- Closes an air opening in the side wall of a small camera's base. Cooling air for a 3.5 W processor passes through it. Each camera has two, so 40,000 a year.
- Datum: the middle of the opening on the wall's outer face.
- The opening is 51 mm long and 6.4 mm high, with 1.6 mm corners and a 0.6 mm bevel outside.
- The wall is about 2.2 mm thick here. In plan it bulges outward at 150 mm radius to 23.6 mm each side of the datum, then turns in at the base's 28 mm corner radius, and its inner face leans in by 1.3° toward the top.
- Inside the wall, casting posts begin 5.1 mm above the datum.
- Leave at least 150 mm² open, keep fingertips out, and let nothing stand proud of the wall.
- Hands touch it; -10 to 40 °C.

The grille goes in from inside, so a hand can't pull it out. PC-ABS, injection moulded, makes slats and flange in one shot. Without draft the slats, the window and the flange's rim would drag in the mould, so these faces have 1° each and the plastic narrows from the back toward the front. Over its depth of 3 mm the middle slat thins from 1.4 to 1.3 mm; the end slats, which lie further back, are 0.06 mm thicker.

Fifteen upright slats, 1.4 mm thick at 3.2 mm pitch, leave gaps of 1.7 to 1.8 mm at the back, and of 2.1 mm at each end. The open area is least there, (50.4 - 15 x 1.42) x 5.85 = 170 mm², and no fingertip enters. The slats stand 0.1 to 0.16 mm clear of the opening above and below. Since they lose height toward the front while the flange's window gains it, the window is drawn lower than the slats, whose ends so root at least 0.1 mm deep in the flange. Their front edges are rounded at 0.5 mm and follow the wall's bulge 0.6 mm below its face, level with the foot of the bevel.

Behind the wall a flange of 56 x 10 mm gives the adhesive a band all round. It follows the wall's curve and lean with 0.04 mm for glue. Its top edge lies at most 5.0 mm above the datum, just under the posts. The back is cut to one curve 3.6 mm in from the outer face, which leaves the flange 1.2 to 1.5 mm thick.

The part in build123d (millimetres):

```python
"""Vent grille.

The origin is on the base's upright axis at its foot; x looks out through the wall and z up.
The brief's datum is at (48.75, 0, 13.6).
"""

import functools
import math
from build123d import *

BASE_W, SIDE_R, CORNER_R = 97.5, 150, 28
SKIRT_Z = 4.5
DECK_Z = 53
BASE_WALL, BASE_DRAFT, CEILING_Z = 2, 1.3, 48.9
VENT_L = 51
VENT_H = 6.4
VENT_Z = 13.6
VENT_CORNER = 1.6
SLATS, SLAT_PITCH, SLAT_W, SLAT_NOSE, SLAT_SUNK, GRILLE_BACK = 15, 3.2, 1.4, 0.5, 0.6, 3.6
GRILLE_DRAFT, GRILLE_REAR = 1, 41.9  # degrees a side; an x just behind the flange's ends
CHASSIS_Z = 17
CHASSIS_T = 1.7
TRAY_Z = CHASSIS_Z + CHASSIS_T
GLUE = 0.04
PLAY = 0.1
UP = (0, 0, 1)
CUT = Mode.SUBTRACT


def lean(degrees):
    return math.tan(math.radians(degrees))


def narrowing(length, height, mode=Mode.ADD):
    """A bar of the given size at the grille's rear, drafted toward the front."""
    with BuildSketch(Plane.YZ.offset(GRILLE_REAR)) as root:
        with Locations((0, VENT_Z)):
            Rectangle(length, height)
    extrude(root.sketch, BASE_W / 2 - GRILLE_REAR, taper=GRILLE_DRAFT, mode=mode)


def plan(inset, z):
    """The base's outline, drawn in by the inset: four bulging sides and round corners."""
    with BuildSketch(Plane.XY.offset(z)) as outline:
        Rectangle(2 * BASE_W, 2 * BASE_W)
        for side in PolarLocations(BASE_W / 2 - SIDE_R, 4).local_locations:
            with Locations(side):
                Circle(SIDE_R - inset, mode=Mode.INTERSECT)
        fillet(outline.vertices(), CORNER_R - inset)
    return outline.sketch


@functools.cache
def tapered_plan(inset, low, high, draft=0):
    """A solid of that outline, which narrows from the first height toward the second."""
    with BuildPart() as solid:
        loft([plan(inset, low), plan(inset + (high - low) * lean(draft), high)], ruled=True)
    return solid.part


@functools.cache
def base_room(gap=0, low=SKIRT_Z):
    """The drafted room inside the base shell."""
    with BuildPart() as room:
        add(tapered_plan(BASE_WALL + gap + (low - SKIRT_Z) * lean(BASE_DRAFT), low, CEILING_Z, BASE_DRAFT))
        fillet(room.edges().group_by(Axis.Z)[-1], 0.8)
    return room.part


def vent_window(gap=0, x=0):
    with BuildSketch(Plane.YZ.offset(x)) as window:
        with Locations((0, VENT_Z)):
            RectangleRounded(VENT_L - 2 * gap, VENT_H - 2 * gap, VENT_CORNER - gap)
    return window.sketch


GRILLE_TOP = TRAY_Z - PLAY  # its flange passes under the chassis posts

flange_y, flange_z = VENT_L / 2 + 2.5, GRILLE_TOP - VENT_Z
# Half a slat's thickness at x = 0 and at the wall's face; the middle slat has its full SLAT_W at its back
root, tip = (SLAT_W / 2 + (BASE_W / 2 - GRILLE_BACK - x) * lean(GRILLE_DRAFT) for x in (0, BASE_W / 2))
with BuildPart() as slats:
    with BuildSketch(Plane.XY.offset(VENT_Z - VENT_H / 2)):
        with GridLocations(1, SLAT_PITCH, 1, SLATS):
            Polygon((0, -root), (BASE_W / 2, -tip), (BASE_W / 2, tip), (0, root), align=None)
    extrude(amount=VENT_H)
    extrude(plan(SLAT_SUNK, 0), DECK_Z, dir=UP, mode=Mode.INTERSECT)
    fillet(slats.edges().filter_by(Axis.Z).filter_by_position(Axis.X, 1, BASE_W), SLAT_NOSE)
    narrowing(VENT_L, VENT_H - PLAY, Mode.INTERSECT)  # drafts the slats' ends
with BuildPart() as grille:
    narrowing(2 * flange_y, 2 * flange_z)  # bonding flange
    add(base_room(GLUE), mode=Mode.INTERSECT)
    # The window widens toward the front, yet stays lower than the slats, so that their ends root in the flange
    loft([vent_window(2 * PLAY + BASE_W / 2 * lean(GRILLE_DRAFT)), vent_window(2 * PLAY, BASE_W / 2)], ruled=True, mode=CUT)
    add(slats.part)
    add(tapered_plan(GRILLE_BACK, 0, DECK_Z), mode=CUT)

result = grille.part
```
